A belt drives the elbow of our robot from a motor further down the upper arm. Please design the cover over it, on the arm's right side.

Use the elbow axis on the arm's machined land as origin: v along the belt, u across, h outward. The motor's axis is at v −215. The land's outer edge is the taut line round a 63 radius at the elbow and a 60 radius at the motor.

Tapped holes: M5 at (±54, −56) and (±52.5, −154), M3 at (13, 57.5) and (14, −267). A gasket takes 0.8 mm under the rim.

Moving parts beneath: Ø41 pulleys at both axes with the belt between them, up to h 8.5, and the motor's Ø14 shaft up to h 14.

It gets hosed, and bumped by fixtures. The yearly number is 400.

The cover keeps water and fingers off a running belt and takes knocks, so it is a stiff shell: A356, sand cast dome up, with the rim faced for the gasket.

It stands 22 mm high. Under a 4.5 mm roof that puts the ceiling at h 18.3, 4.3 mm above the motor's shaft.

The raised panel is waisted between the axes. The belt needs only about 40 mm of width there, and the waist makes room for the M5 screws outside the panel. Their 16 mm recesses run out through the cover's edge, so a cutter reaches them from above and water drains off. The M5 seats lie 3.5 mm above the rim.

The M3 screws at the ends have 6 mm recesses of the same kind, seated at 4 mm. Inside, each screw has a boss that carries the metal down to the gasket.

CAD program (FreeCAD, mm):

```python
"""Arm cover right. The origin is on the elbow axis, in the faced rim, with the dome toward +z: x is u, y is v, and z is h - 0.8, as the gasket lies between rim and land."""

import math
import FreeCAD as App
import Part
from FreeCAD import Vector

STOCK = 2  # on cast faces that are machined
CLEAR = {3: 3.4, 4: 4.5, 5: 5.5, 6: 6.6, 8: 9}
RUN_OUT = 14  # of a notch
BELT_CENTRES = 215
SHELL = 4
ARM_COVER = [(0, 0, 63), (0, -BELT_CENTRES, 60)]  # about the elbow axis, along the belt
ARM_COVER_SKIRT, ARM_COVER_HEIGHT = 3.5, 22
PANEL = [(14, 24, 20), (-14, 24, 20), (-20, -6, 22), (-66, -52, -37), (-66, -158, -37), (-19, -202, 22), (-13, -231, 20), (13, -231, 20), (19, -202, 22), (66, -158, -37), (66, -52, -37), (20, -6, 22)]
ARM_COVER_BIG = [(x * w, z) for w, z in ((54, -56), (52.5, -154)) for x in (-1, 1)]
ARM_COVER_SMALL = [(13, 57.5), (14, -267)]


def outline(circles):
    """The edges of the taut line round circles (x, y, r), counter-clockwise; a negative r is a hollow."""
    runs = []
    for (ax, ay, ra), (bx, by, rb) in zip(circles, circles[1:] + circles[:1]):
        a, b = Vector(ax, ay, 0), Vector(bx, by, 0)
        way = math.atan2(by - ay, bx - ax) + math.asin((ra - rb) / (b - a).Length)
        out = Vector(math.sin(way), -math.cos(way), 0)
        runs.append((a + out * ra, b + out * rb, way, b, rb))
    edges = []
    for (p, q, way, centre, r), (then, _, next_way, _, _) in zip(runs, runs[1:] + runs[:1]):
        turn = (next_way - way) % (2 * math.pi)
        if r < 0:
            turn -= 2 * math.pi
        middle = way + turn / 2
        on_arc = centre + Vector(math.sin(middle), -math.cos(middle), 0) * r
        edges += [Part.LineSegment(p, q).toShape(), Part.Arc(q, on_arc, then).toShape()]
    return edges


def prism(circles, low, high):
    face = Part.Face(Part.Wire(outline(circles)))
    return face.extrude(Vector(0, 0, high - low)).translated(Vector(0, 0, low))


def post(r, low, high, spot, taper):
    """A round boss; it narrows by taper toward its high end."""
    return Part.makeCone(r, r - taper, high - low, Vector(*spot, low))


def notch(d, z, top, spot, way):
    """A screw's recess that runs out at the edge, toward this angle."""
    x, y = spot
    angle = math.radians(way)
    end = (x + RUN_OUT * math.cos(angle), y + RUN_OUT * math.sin(angle), d / 2)
    return prism([(x, y, d / 2), end], z, top)


ARM_COVER_SEAT = {5: 3.5, 3: 4}


def panel_spots(count):
    """Points and directions at equal steps along the panel's outline."""
    edges = outline(PANEL)
    step = sum(e.Length for e in edges) / count
    spots, start = [], 0
    for e in edges:
        while len(spots) < count and len(spots) * step < start + e.Length:
            u = e.getParameterByLength(len(spots) * step - start)
            spots.append((e.valueAt(u), e.tangentAt(u)))
        start += e.Length
    return spots


def arm_cover_wires(levels):
    """Matching rings on the rim and on the waisted panel; levels are (height, on the panel, inset)."""
    (_, top, top_r), (_, low, low_r) = ARM_COVER
    rings = []
    spots = panel_spots(72)
    for z, on_panel, inset in levels:
        points = []
        for p, way in spots:
            spine = Vector(0, min(max(p.y, low), top), 0)
            r = top_r + (low_r - top_r) * (spine.y - top) / (low - top)
            if on_panel:
                q = p + Vector(-way.y, way.x, 0) * inset
            else:
                q = spine + (p - spine).normalize() * (r - inset)
            points.append(q + Vector(0, 0, z))
        curve = Part.BSplineCurve()
        curve.interpolate(Points=points, PeriodicFlag=True, Parameters=[float(k) for k in range(73)])
        rings.append(Part.Wire([curve.toShape()]))
    return rings


def arm_cover_casting():
    h = ARM_COVER_HEIGHT
    room = Part.makeLoft(arm_cover_wires([(-STOCK - 1, False, 5.8), (1, False, 6), (h - SHELL - 0.5, True, 2)]), True, True)
    room = room.cut([post(10.5, -5, h, s, -1) for s in ARM_COVER_BIG] + [post(5, -5, h, s, -1) for s in ARM_COVER_SMALL])
    levels = [(-STOCK, False, -0.1), (ARM_COVER_SKIRT, False, 0.2), (h - 1.6, True, -1.2), (h - 0.8, True, 0.6), (h - 0.7, True, 3.5), (h, True, 4.3)]
    cover = Part.makeLoft(arm_cover_wires(levels), True, True)
    return cover.cut(room)


def make_arm_cover_right():
    cover = arm_cover_casting()

    # Gasket face
    rim = [prism([(0, -BELT_CENTRES, 72), (0, 0, 76)], -STOCK - 1, 0)]
    # Screw holes
    for d, spots in ((5, ARM_COVER_BIG), (3, ARM_COVER_SMALL)):
        rim += [Part.makeCylinder(CLEAR[d] / 2, 5, Vector(x, y, -0.5)) for x, y in spots]
    cover = cover.cut(rim)

    # Screw recesses
    outside = [notch(16, ARM_COVER_SEAT[5], ARM_COVER_HEIGHT, spot, way) for spot, way in zip(ARM_COVER_BIG, (180, 0, 180, 0))]
    # End screw recesses
    outside += [notch(6, ARM_COVER_SEAT[3], ARM_COVER_HEIGHT, spot, way) for spot, way in zip(ARM_COVER_SMALL, (77, -75))]
    return cover.cut(outside)


result = make_arm_cover_right()
Part.show(result)
```
